The mast of a wrapping robot hinges on one 16 mm cross pin when it is folded for shipping, and hangs on the same pin in use. Its side walls are only 3 mm sheet, each with a 26.3 mm hole for this part, which is welded in. Taking the wall's outer face as datum, a fixed cheek that also holds the pin stands 19 mm outward; the mast must stay centred between the two cheeks yet turn freely through 90 degrees. The hole's centre is 35 mm from the wall's front edge. Weight and braking together put up to 2 kN on each side. 400 are needed a year, two for each mast.

A 16 mm pin bearing in bare 3 mm sheet would see 2,000/(16 × 3) = 42 MPa and would soon wear the hole. A boss that fills the space to the cheek spreads the load over 21.5 mm, and the pressure falls to 6 MPa.

It is turned from S355 bar. A 26 mm spigot, 3 mm long, drops into the wall's hole and centres the boss for welding. The 38 mm body then rests on the outer face and leaves room for the weld round its edge, within the 35 mm to the wall's front.

The boss stands 18.5 mm out, half a millimetre short of the cheek. That keeps the mast centred and still lets it turn after painting. The bore is 16.3 mm, so the long pin passes both bosses despite small welding errors.

The part in CadQuery (millimetres):

```python
"""Pivot boss."""

import cadquery as cq

RECESS_HALF = 139
MAST_HALF = 120
MAST_T = 3
PIVOT_D = 16

bore_r = PIVOT_D / 2 + 0.15
top = RECESS_HALF - MAST_HALF - 0.5

# The (radius, z) outline of the turned piece, chamfers included.
half_section = [
    (bore_r, -MAST_T),
    (13 - 0.5, -MAST_T),
    (13, -MAST_T + 0.5),
    (13, 0),
    (19, 0),
    (19, top - 1),
    (19 - 1, top),
    (bore_r + 0.5, top),
    (bore_r, top - 0.5),
]

result = (
    cq.Workplane("XZ")
    .polyline(half_section)
    .close()
    .revolve(360, (0, 0, 0), (0, 1, 0))
)
```
